This plate grips the end of a toothed belt on a slide's carriage and must hold 555 N without slipping. The belt is HTD 3M, 20 mm wide, with teeth 1.2 mm high that point down toward the plate.

Above the belt is a holder, 35 mm wide and 24 mm long, with four M3 threads at 27 × 10 mm. Below, a guide roller turns 4.5 mm under the belt's toothed face, measured between the teeth, and the rail channel around the plate is 37 mm wide. The slide runs at 1.5 m/s and reverses often. Each slide has two belt ends, which makes 800 plates a year.

Friction alone would be uncertain on a belt that reverses, so the plate meshes with the teeth. Eight grooves at 3 mm pitch share the pull: 555 / 8 = 69 N each. They are 2 mm wide and 1.3 mm deep, just larger than the teeth, and at 22 mm they are longer than the belt is wide.

The outline matches the holder at 35 × 24 mm and leaves 1 mm to each channel wall. The thickness is 3.5 mm, which keeps the plate 1 mm above the roller. The screws are countersunk from below so that their heads do not use up that gap.

Under the grooves only 2.2 mm of metal is left to resist bending between the screws, so the plate is 7075-T6, stronger than common grades. It is milled from flat bar and anodised.

The model, in build123d:

```python
"""Belt clamp. Its top lies on z = 0, and its grooves take eight of the belt's teeth."""

from build123d import *

PITCH = 3
BELT_W = 20
GRIP_TEETH = 8
HOLDER_W = 35
HOLDER_L = GRIP_TEETH * PITCH
HOLDER_R = 3.5
CLAMP_T, CLAMP_GROOVE_W, CLAMP_GROOVE_H = 3.5, 2, 1.3
CLAMP_SCREWS, CLAMP_CSK = (27, 10), 6.8
CLEARANCE = {3: 3.4, 4: 4.5, 5: 5.5}


def corners(across, along):
    return [(sx * across / 2, sy * along / 2) for sx, sy in ((-1, -1), (1, -1), (1, 1), (-1, 1))]


with BuildPart() as clamp:
    with BuildSketch():
        RectangleRounded(HOLDER_W, HOLDER_L, HOLDER_R)
    extrude(amount=-CLAMP_T)
    with BuildSketch():
        with GridLocations(0, PITCH, 1, GRIP_TEETH):
            SlotCenterToCenter(BELT_W, CLAMP_GROOVE_W)
    extrude(amount=-CLAMP_GROOVE_H, mode=Mode.SUBTRACT)
    with Locations(*[Location((x, y, -CLAMP_T), (180, 0, 0)) for x, y in corners(*CLAMP_SCREWS)]):
        CounterSinkHole(CLEARANCE[3] / 2, CLAMP_CSK / 2, counter_sink_angle=90)

result = clamp.part
```
